The front face of a tracked chassis's front cross beam, 100 a year. The beam carries the deck and reaches both side beams by passing inside the track loops.
- Datum: y from the chassis's middle, z from the floor, in mm; symmetrical.
- Deck underside at z 380.
- Side beams' tops at z 221, flat from y 527, outer faces at y 651.
- Upper track run: inner edge at y 483, belt from z 317 upward at that edge and from z 312 in its middle; guide horns hang to z 285 between y 552 and 614. Keep 10 clear of the belt and 5 clear of the horns.
- An equipment box bolts up against the cross beam at z 302, out to y 365.
- A second web stands 110 behind; 5 mm strips between them close top and bottom.
- Emergency-stop buttons with 22 mm necks at y ±400, z 325.
- At each foot: 5.1 kN upward at y 583, with 3.1 kN sideways at floor level.

Height is scarce where the beam passes under the track, so the outline follows the neighbours. It is 78 mm deep in the middle, between box and deck, then drops through a neck to feet on the side beams.

The neck has an 80 mm radius. It clears the belt's lower corner by 12 mm and avoids a sharp notch at the most stressed place. About 50 mm of depth remains there. With the second web and the strips, the section modulus is about 26.5 cm³. The foot loads give 5.1 × 0.10 + 3.1 × 0.27 = 1.35 kN·m, about 50 MPa nominal.

S355, 5 mm thick, leaves room for the higher local stress in the curve. Laser cutting gives outline and holes in one step, with no bends. The two button holes are 22.4 mm, a close fit on the 22 mm necks, and lie above the sloping part of the lower edge.

The part in build123d (millimetres):

```python
"""Front web, drawn lying flat: x is the brief's y, y is the brief's z, and the front face lies on z = 0."""

import math
from build123d import *

LEFT, RIGHT = SIDES = (-1, 1)
PLATE = 5
TRACK_Y = 583  # middle of each track
DECK_T = 20
DECK_TOP = 400
BEAM_W = 136
BEAM_TOP = 221
BEAM_BEND = 1.5 * PLATE  # what S355 bears
BEAM_CORNER = BEAM_BEND + PLATE
CROSS_TOP = DECK_TOP - DECK_T
NECK_R = 80  # where a cross beam dips under the track
STRAP_END_Z = BEAM_TOP - BEAM_CORNER + math.sqrt(BEAM_CORNER**2 - BEAM_BEND**2)  # a top strap's end stands on the side beam's bend
SHOULDER = [(TRACK_Y + BEAM_W / 2, STRAP_END_Z), (TRACK_Y + BEAM_W / 2, 261), (480, 293, NECK_R), (433, CROSS_TOP)]
ARCH_Z = 302
ARCH = [(372, ARCH_Z), (527, BEAM_TOP)]
STOP_BUTTONS = [(s * 400, 325) for s in SIDES]
PANEL_THREAD = 22


def mirrored(half):
    """The corners of a half, followed by their mirror images across the second axis."""
    return [*half, *[(-c[0], *c[1:]) for c in reversed(half)]]


def outline(corners, plane=Plane.XY):
    """A face through (x, y) corners. A third number rounds the corner, or chamfers it if negative."""
    with BuildSketch(plane) as face:
        Polygon(*[c[:2] for c in corners], align=None)
        for size in sorted({c[2] for c in corners if len(c) > 2}):
            spots = [face.vertices().sort_by_distance((*c[:2], 0))[0] for c in corners if c[2:] == (size,)]
            if size > 0:
                fillet(spots, size)
            else:
                chamfer(spots, -size)
    return face.sketch


spots = STOP_BUTTONS
d = PANEL_THREAD + 0.4

foot, shoulder, neck, top = SHOULDER
with BuildPart() as web:
    with BuildSketch():
        add(outline(mirrored([(*ARCH[0], PLATE), ARCH[1], (foot[0], BEAM_TOP), (*shoulder, 2 * PLATE), neck, (*top, 2 * PLATE)])))
        with Locations(*spots):
            Circle(d / 2, mode=Mode.SUBTRACT)
    extrude(amount=PLATE)

result = web.part
```
